- Holds a flooded motor in the middle of a thruster duct on an underwater drone; 12,000 a year.
- Datum: the motor's mounting face, z toward the propeller, mm.
- Motor: flange 26.6 across with a 0.6 chamfer at its foot, two M3 screws 17 apart. Its shaft ends at z -2.6 with a 6 mm clip, which must slide off sideways.
- Propeller: 64.6 across, from z 6.5 up.
- Duct: ledge at z -14 with a 66.4 opening and a fillet of up to 0.9 in its corner; bore 69.9 just above it, at least 71.9 from z -10 and 72.5 from z 18.5; stop at z 21, under which four small ribs, or in the rear ducts the guard ring's foot, hold the liner down at z 20.6. A key on the ledge, 3.7 wide, lies opposite the lead.
- Guard ring: a 3.7 wide key reaches down to z 19.2, at any quarter turn.
- A springy hook beside the duct wall, 150, 180 or 210 degrees from the lead, ends at z 18.2 and needs room in to radius 34.7.
- Lead: 4 mm, leaves radially at z 2.5, and must stay off the blades under a snap-on cover.
- Nose cap: bead 26.5 across at z -5.8, neck 25.7 at z -7.5.
- Thrust 21 N both ways, torque 0.14 N m, under water for good.

Water is the first concern: a liner that swells would jam in its duct, so I mould the mount in glass-filled polypropylene. Liner, four struts and motor cup are one piece, which keeps the cup true to the 66 mm bore and leaves about 0.8 mm at the blade tips, where draft has widened the bore a little.

The struts are 3 mm thick and nearly 12 mm deep, edge-on to the flow. Thrust bends them with under 1 MPa, and 1.4 mm flares ease their roots. The cup's floor is 2.2 mm thick, with a 13 x 8 mm slot through which the clip slides off.

The lead drops with the motor into a slot in the cup, lies on a ribbed saddle with two ridges, and swings out through a liner slot that opens the other way. Three flats on the liner give the hook its room. Four notches on top accept the ring's key, and one below fits the ledge's. Two small lugs in the skirt hold the nose cap.

CAD program (CadQuery, mm):

```python
"""Motor mount. Duct liner, four struts, the lead's saddle and the cup that takes the motor. Its polypropylene does not swell in water."""

import math
import cadquery as cq

DRAFT = math.tan(math.radians(0.6))
SHUT_OFF = math.tan(math.radians(3.2))  # draft of an opening's edge, where the halves of its mould shut on each other
FRONT_CLOCK = 10  # in the drone's front ducts the lead is turned aft by this angle
BORE_R = 33
LINER_R, LINER_Z, LINER_RIM_R, LINER_RIM_Z = 34.8, (-14, 20.6), 36, 18.5  # the motor mount lines the duct
LINER_CHAMFER = 0.7
PRISE = (6, 1)  # notches for a blade that prises off the nose cap: width, height
KEY_W, KEY_H = 4, 1.8  # notches for the keys of ledge and ring: width, and height of the lower one
HOOK_CLOCK, HOOK_ROOM = 20, 0.45  # in the front ducts the hook is turned aft too, by this angle; flats this deep under the rim let it give
BASE_D = 26.6
BASE_SCREW_R = 8.5
LEAD_D = 4
LEAD_Z = 2.5
CLIP_WAY = (13, 8)  # slot in the mount's floor, along which the clip slides off so that the rotor can be drawn out
HUB_R = 15.2
FLOOR_T = 2.2
SKIRT_Z = -8
CUP_FILLET, STRUT_FILLET = 1, 1.4  # on both sides of the cup's floor, and at both ends of the mount's struts
CONE_SEAT_D = 26.9
CONE_LUG = (5, 1.2, 0.5)
SADDLE_END, SADDLE_Z, SADDLE_RIB = 28, (-1.2, 0.3), (1.6, -5)  # it stops short of the liner, so that the lead can be laid in; rib: width, foot
RIDGE_X, RIDGE = (18, 24), (1, 0.8)  # width, height
PROP_Z = (6.5, 27)
SIDES = (-1, 1)


def turned(points, degrees=360):
    """A solid of revolution about z through (radius, z)."""
    return cq.Workplane("XZ").polyline(points).close().revolve(degrees, (0, 0, 0), (0, 1, 0))


def clocked(part, degrees):
    """The part, turned about z."""
    return part.rotate((0, 0, 0), (0, 0, 1), degrees)


def pad(x, y, width, length, z0, z1, radius=0.0, draft=2 * DRAFT):
    """An upright block of that size at z0, which widens toward z1."""
    ends = []
    for z, more in ((z0, 0), (z1, draft * abs(z1 - z0))):
        end = cq.Sketch().rect(width + 2 * more, length + 2 * more)
        if radius:
            end = end.vertices().fillet(radius + more)
        ends.append(end.moved(cq.Location((x, y, z))))
    return cq.Workplane("XY").placeSketch(*ends).loft(ruled=True)


def through_pad(x, y, width, length, z0, z1, radius=0.0):
    """A pad that breaks through a moulding's skin."""
    return pad(x, y, width, length, z0, z1, radius, SHUT_OFF)


def strut_section(r, z, thick, down, up):
    """It is thickest at height z, and has round edges."""
    low, high = thick / 2 - 0.04 * down, thick / 2 - 0.04 * up
    bulge = 1.03 - math.sqrt(1.03**2 - 1)  # of an edge's arc, per half of its width
    top, bottom = z + up - high * 0.8, z - down + low * 0.8
    return (
        cq.Workplane("YZ", origin=(r, 0, 0))
        .moveTo(thick / 2, z)
        .lineTo(high, top)
        .threePointArc((0, top + high * bulge), (-high, top))
        .lineTo(-thick / 2, z)
        .lineTo(-low, bottom)
        .threePointArc((0, bottom - low * bulge), (low, bottom))
        .close()
    )


def mount_strut():
    """A vane from cup to liner, which flares into both."""
    thick, down, up = 3, LEAD_Z - SKIRT_Z - 0.5, 1.8
    inner, outer = HUB_R - 0.4 + STRUT_FILLET, BORE_R + 0.15 - STRUT_FILLET
    arc = [(STRUT_FILLET * math.sin(math.radians(a)), STRUT_FILLET * (1 - math.cos(math.radians(a)))) for a in range(0, 81, 20)]
    strut = strut_section(inner, LEAD_Z, thick, down, up).extrude(outer - inner)
    for r, way in ((inner, -1), (outer, 1)):
        sections = [strut_section(r + way * run, LEAD_Z, thick + 2 * swell, down + swell / 4, up + swell).val() for run, swell in arc]
        strut = strut.union(cq.Workplane(obj=cq.Solid.makeLoft(sections)))
    return strut


def lug_windows():
    """Openings in the mount's floor, over the lugs that hold the nose cone."""
    (width, height, reach), seat = CONE_LUG, CONE_SEAT_D / 2
    inner, outer, low, high = seat - reach - 0.8, seat + 0.05, SKIRT_Z + height, PROP_Z[0]
    ring = clocked(turned([(inner, low), (outer, low), (outer + 0.2, high), (inner - SHUT_OFF * (high - low), high)]), 90)
    return [ring.intersect(through_pad(s * seat, 0, seat, width + 0.6, low - 1, high + 1)) for s in SIDES]


def lead_slots(end=HUB_R + 2):
    """The lead drops with the motor into a slot in the cup, and is swung out through one in the liner that opens the other way."""
    width, start = LEAD_D + 0.4, HUB_R - 4
    return [through_pad((start + end) / 2, 0, end - start, width, SADDLE_Z[1], PROP_Z[0] + 1),
            through_pad(BORE_R + 1, 0, 7, width, LEAD_Z + width / 2, LINER_Z[0] - 1)]


(low, high), cup, seat = LINER_Z, BASE_D / 2 + 0.1, CONE_SEAT_D / 2
rim, top = LINER_RIM_Z, PROP_Z[0] - 0.7

liner = turned([(BORE_R + 0.18, low), (LINER_R - LINER_CHAMFER, low), (LINER_R, low + LINER_CHAMFER), (LINER_R + 0.35, rim),
                (LINER_RIM_R, rim), (LINER_RIM_R - 0.03, high), (BORE_R + 0.2, high), (BORE_R, LEAD_Z)])
hub = turned([(0, 0), (cup, 0), (cup + 0.05, top - 0.4), (cup + 0.4, top), (HUB_R - 0.05, top), (HUB_R, LEAD_Z),
              (HUB_R - 0.12, SKIRT_Z), (seat + 0.05, SKIRT_Z), (cup, -FLOOR_T), (0, -FLOOR_T)])
hub = hub.edges(cq.selectors.RadiusNthSelector(0)).fillet(CUP_FILLET)  # both corners at the cup's floor
mount = clocked(liner, 20).union(clocked(hub, 20))

clip_way = cq.Workplane("XY").center((CLIP_WAY[1] - CLIP_WAY[0]) / 2, 0).slot2D(*CLIP_WAY).extrude(-FLOOR_T)
mount = mount.cut(clip_way)

strut = mount_strut()
for angle in (45, 135, 225, 315):
    mount = mount.union(clocked(strut, angle))

width, height, reach = CONE_LUG
lug_angle = math.degrees(width / seat)
lug = turned([(seat + 0.5, SKIRT_Z), (seat - 0.1, SKIRT_Z), (seat - reach, SKIRT_Z + height - 0.4),
              (seat - reach, SKIRT_Z + height), (seat + 0.5, SKIRT_Z + height)], lug_angle)
for angle in (0, 180):
    mount = mount.union(clocked(lug, angle - lug_angle / 2))
for opening in lug_windows() + lead_slots():
    mount = mount.cut(opening)

middle, length = (HUB_R - 1 + SADDLE_END) / 2, SADDLE_END - HUB_R + 1
mount = mount.union(pad(middle, 0, length, LEAD_D, *SADDLE_Z))
mount = mount.union(pad(middle - 0.3, 0, length - 1, SADDLE_RIB[0], SADDLE_RIB[1], SADDLE_Z[0] + 0.5, 0.7))
for x in RIDGE_X:
    mount = mount.union(pad(x, 0, RIDGE[0], LEAD_D - 1, SADDLE_Z[1] + RIDGE[1], SADDLE_Z[1] - 0.1, 0.3, 0.2))

for angle in (90, 270):
    mount = mount.cut(clocked(pad(HUB_R - 1, 0, 5, PRISE[0], SKIRT_Z + PRISE[1], SKIRT_Z - 1), angle))

turn = FRONT_CLOCK + HOOK_CLOCK
for angle in (180 - turn, 180, 180 + turn):
    mount = mount.cut(clocked(pad(LINER_R + 0.35 - HOOK_ROOM + 2, 0, 4, 16, rim, low - 1, draft=DRAFT), angle))

screw_holes = cq.Workplane("XY").pushPoints([(0, BASE_SCREW_R), (0, -BASE_SCREW_R)]).circle(1.7).extrude(-(FLOOR_T + 1))
mount = mount.cut(screw_holes)

for angle in (0, 90, 180, 270):
    mount = mount.cut(clocked(pad(LINER_R, 0, 5, KEY_W, rim, high + 1), angle))
mount = mount.cut(pad(-LINER_R, 0, 5, KEY_W, low + KEY_H, low - 1))

result = mount
```
